The figure of our serving robot wears a coloured waistband, and this is its rear half. It is decoration only, but guests see it from close by.

It lies on the painted ABS skirt. Heights are from the floor, y is behind the wheel axle. The skirt's half width and rearmost y are 146 and 124 mm at height 800, 121 and 92 mm at 870, and 110 and 74 mm at 935. Its sections are close to ellipses, widest at y = 4 mm.

The front half of the band ends 0.5 mm short of there, on both sides, with its edges at heights of about 872 and 907 mm. From there the band should sink towards the back. A screwed cover on the skirt has its lower edge at 898 mm and must stay removable.

The skirt is a formed piece and varies by some tenths of a millimetre. Indoors, 0 to 40 °C; 60 a year.

A sloping band that fits a double-curved waist would need its own forming tool and a trimming jig. At 60 a year it is printed in PETG, then sanded and painted apart from the skirt, so a colour change needs no masking.

It is 2 mm thick: thin enough to give a little and follow the real skirt. It is printed standing on its edge, so the beads run along the band and bending it doesn't pull the layers apart. The inner face keeps 0.2 mm off the skirt for an elastic glue line.

The edges sink from the joint to about 856 and 821 mm at the back, well under the cover. Each end stops 0.5 mm short of the parting. With the front half doing the same, the 1 mm gap takes up the skirt's variation at the sides.

The part in FreeCAD (millimetres):

```python
"""Belt rear."""

import math
import FreeCAD as App
import Part
from FreeCAD import Vector

BOND = 0.2
BODY_ROWS = [(-40, 284, -275, 327, 2), (30, 283, -275, 325, 2), (130, 280, -275, 320, 2), (250, 270, -266, 302, 2),
             (400, 249, -244, 268, 2), (550, 217, -208, 222, 2), (700, 177, -161, 167, 2), (800, 146, -128, 124, 2),
             (870, 121, -108, 92, 2), (935, 110, -100, 74, 2.1), (1000, 119, -110, 79, 2.2), (1060, 133, -124, 95, 2.3),
             (1120, 144, -129, 107, 2.4), (1180, 152, -116, 112, 2.5), (1230, 156, -88, 104, 2.5), (1259, 150, -61, 88, 2.4),
             (1277, 124, -40, 69, 2.2), (1288, 78, -21, 44, 2), (1293, 20, -5, 15, 2)]
SEAM_Z = 1000
PARTING_Y = 4  # skirt and head are formed in halves that part at their widest; the skirt's seams are filled under the paint
BELT_TOP = [(-135, 828), (-116, 844), (-82, 880), (-58, 903), (-28, 916), (10, 904), (36, 884), (60, 869), (125, 856)]
BELT_BOTTOM = [(-150, 780), (-130, 797), (-95, 830), (-61, 867), (-25, 882), (30, 855), (64, 836), (135, 820)]
BELT_JOINT_GAP = 1  # on the parting, behind the elbows; it takes up the formed skirt's tolerance


class Skin:
    """A smooth surface through rows: a natural cubic spline runs down each column."""

    def __init__(self, rows, outline):
        self.rows, self.outline = rows, outline
        step = [math.dist(a[:4], b[:4]) for a, b in zip(rows, rows[1:])]
        self.run = [0]
        for length in step:
            self.run.append(self.run[-1] + length)
        self.bends = [[0.0] * len(rows[0]) for _ in rows]
        for _ in range(40):
            for k in range(1, len(rows) - 1):
                before, after = step[k - 1], step[k]
                self.bends[k] = [(6 * ((c - b) / after - (b - a) / before) - before * p - after * q) / (2 * (before + after))
                                 for a, b, c, p, q in zip(*rows[k - 1:k + 2], self.bends[k - 1], self.bends[k + 1])]

    def row(self, s):
        k = min(max(sum(r <= s for r in self.run) - 1, 0), len(self.rows) - 2)
        step = self.run[k + 1] - self.run[k]
        t = (s - self.run[k]) / step
        return [(1 - t) * a + t * b + step ** 2 / 6 * (((1 - t) ** 3 - 1 + t) * p + (t ** 3 - t) * q)
                for a, b, p, q in zip(self.rows[k], self.rows[k + 1], self.bends[k], self.bends[k + 1])]

    def station(self, z):
        """How far along an upright skin the height z lies."""
        low, high = 0, self.run[-1]
        for _ in range(40):
            middle = (low + high) / 2
            low, high = (middle, high) if self.row(middle)[0] < z else (low, middle)
        return low

    def point(self, s, angle):
        *sizes, fullness = self.row(s)
        c, n = math.cos(math.radians(angle)), math.sin(math.radians(angle))
        reach = (abs(c) ** fullness + abs(n) ** fullness) ** (-1 / fullness)
        return self.outline(*sizes, reach * c, reach * n)

    def normal(self, s, angle):
        around = self.point(s, angle + 0.1) - self.point(s, angle - 0.1)
        normal = around.cross(self.point(s + 0.1, angle) - self.point(s - 0.1, angle))
        normal.normalize()
        return normal

    def solid(self, out, low, high, sections=30, points=36, seam=70):
        """The body inside the surface that lies out from this one; low and high are heights."""
        first, last = self.station(low), self.station(high)
        angles = [seam + 360 * k / points for k in range(points)]
        rings = []
        for k in range(sections):
            s = first + (last - first) * k / (sections - 1)
            ring = [self.point(s, a) + self.normal(s, a) * out for a in angles]
            if k in (0, sections - 1):
                middle = Vector()
                for p in ring:
                    middle = middle + p * (1 / points)
                facing = (self.point(s, 0) - self.point(s, 180)).cross(self.point(s, 90) - self.point(s, 270))
                facing.normalize()
                ring = [p - facing * (p - middle).dot(facing) for p in ring]
            curve = Part.BSplineCurve()
            curve.interpolate(Points=ring, PeriodicFlag=True, Parameters=[float(i) for i in range(points + 1)])
            rings.append(Part.Wire([curve.toShape()]))
        return Part.makeLoft(rings, True, False, False, 8)


def figure(z, half, front, back, u, v):
    """An upright outline that is widest on the parting."""
    return Vector(half * u, PARTING_Y + (back - front) / 2 * v + ((front + back) / 2 - PARTING_Y) * abs(v) ** 1.5, z)


BODY = Skin(BODY_ROWS, figure)


def waist_form(out):
    return BODY.solid(out, 765, SEAM_Z + 15, 14)


def belt_ring():
    top = [Vector(0, y, z) for y, z in BELT_TOP]
    bottom = [Vector(0, y, z) for y, z in BELT_BOTTOM]
    top_curve, bottom_curve = Part.BSplineCurve(), Part.BSplineCurve()
    top_curve.interpolate(top)
    bottom_curve.interpolate(bottom)
    profile = Part.Face(Part.Wire([
        top_curve.toShape(),
        Part.LineSegment(top[-1], bottom[-1]).toShape(),
        bottom_curve.toShape(),
        Part.LineSegment(bottom[0], top[0]).toShape(),
    ]))
    belt = profile.extrude(Vector(200, 0, 0)).fuse(profile.extrude(Vector(-200, 0, 0)))
    return belt.common(waist_form(BOND + 2)).cut(waist_form(BOND))


rear = Part.makeBox(500, 300, 400, Vector(-250, PARTING_Y + BELT_JOINT_GAP / 2, 650))

result = belt_ring().common(rear)
Part.show(result)
```
